An optical encoder's glass disc has to turn with a motor shaft, and this hub joins them. It also carries the encoder's own two bearings. Measure from the shaft's tip, plus to the rear.

- Shaft: 1:10 taper, 8 mm at the tip, 9.15 mm at −11.5, where a 12 mm shoulder begins. The tip has an M4 thread behind a 60° seat.
- Bearings: 12 × 21 × 5, from −8 to −3 and from −2 to +3, glued on. Their inner rings are 14.9 mm across at the shoulder.
- Disc: glass, 34 mm outside, 12 mm bore, 1 mm thick, front face at +6, glued.
- An M4 × 16 cap screw draws the hub on; its head is 7 mm across.

It must come off again without pulling on the bearings. Top speed is 3000 rpm, the load only bearing drag. The disc must run true. We make 20,000 a year.

For the disc to run true, taper and journal are cut in one chucking, and the disc's seat in a collet on that journal. The hub is turned in 303 stainless, which machines freely and needs only passivating.

The socket follows the 1:10 taper and is sized so that the screw draws it on by 0.15 mm. It is 11 mm deep, which leaves 1 mm beyond the shaft's tip, so the taper seats and not the floor. The wall at its mouth is about 1.5 mm.

The journal is 11.97 mm, giving the glue 0.03 mm. A 14.5 mm shoulder stops the rear bearing and stays inside its inner ring. A flange 20 mm across and 1.7 mm thick supports the glass, and an 11.9 mm spigot places it roughly. The spigot's 0.1 mm of play would let the disc sit 0.05 mm off centre, an error of about 0.2° near its rim. So the disc's pattern is trued under a microscope, with the hub turning in its own bearings, before the glue sets.

The middle hole is for an M5 thread. The M4 screw passes through it; with that out, an M5 screw bears on the shaft's seat and jacks the hub off.

The part in CadQuery (millimetres):

```python
"""Encoder hub. The M4 screw passes through an M5 thread, by which the hub is jacked off its taper.

z runs to the rear, and the shaft's tip is at z = 170.
"""

import cadquery as cq

LEAD_IN = 0.5
SMALL_BEARING = (12, 21, 5, 14.9)
GLUE_GAP = 0.03
TAPER_END_Z = 170
TAPER_END_D = 8
TAPER = 0.1
TAPER_DRAW = 0.15
TETHER_Z = 160.5
TETHER_T = 0.3
ENCODER_Z = TETHER_Z + TETHER_T
ENCODER_LIP = 1.2
SMALL_BEARING_Z, SMALL_BEARING_PITCH = ENCODER_Z + ENCODER_LIP, 6
HUB_Z, HUB_FLANGE_D, HUB_FLANGE_T, HUB_SHOULDER_D, HUB_SOCKET, JACK = 160, 20, 1.7, 14.5, 11, 5
DISC_Z = 176
DISC_T = 1
DISC_SEAT_D = 11.9


def section(corners):
    """Half a section (r, z), to revolve about z."""
    return cq.Workplane("XZ").polyline(corners).close()


def taper_d(z):
    return TAPER_END_D + (TAPER_END_Z - z) * TAPER


def hub_outside():
    """From the shaft's end of the hub to the rim of the disc's flange."""
    r, shoulder = (SMALL_BEARING[0] - GLUE_GAP) / 2, SMALL_BEARING_Z + SMALL_BEARING_PITCH + SMALL_BEARING[2]
    return [(r - LEAD_IN, HUB_Z), (r, HUB_Z + LEAD_IN), (r, shoulder), (HUB_SHOULDER_D / 2, shoulder), (HUB_SHOULDER_D / 2, DISC_Z - HUB_FLANGE_T),
            (HUB_FLANGE_D / 2, DISC_Z - HUB_FLANGE_T), (HUB_FLANGE_D / 2, DISC_Z)]


def hub_socket():
    """The 1:10 taper; the screw draws it on by TAPER_DRAW."""
    floor, r = HUB_Z + HUB_SOCKET, lambda z: taper_d(z + TAPER_DRAW) / 2
    return [(r(HUB_Z) + 0.3, HUB_Z), (r(HUB_Z + 0.3), HUB_Z + 0.3), (r(floor), floor), (JACK / 2, floor)]


r, top = DISC_SEAT_D / 2, DISC_Z + DISC_T
hub = section(
    [*hub_outside(), (r, DISC_Z), (r, top - 0.3), (r - 0.3, top), (JACK / 2, top), *hub_socket()[::-1]]
).revolve(360, (0, 0, 0), (0, 1, 0))

result = hub
```
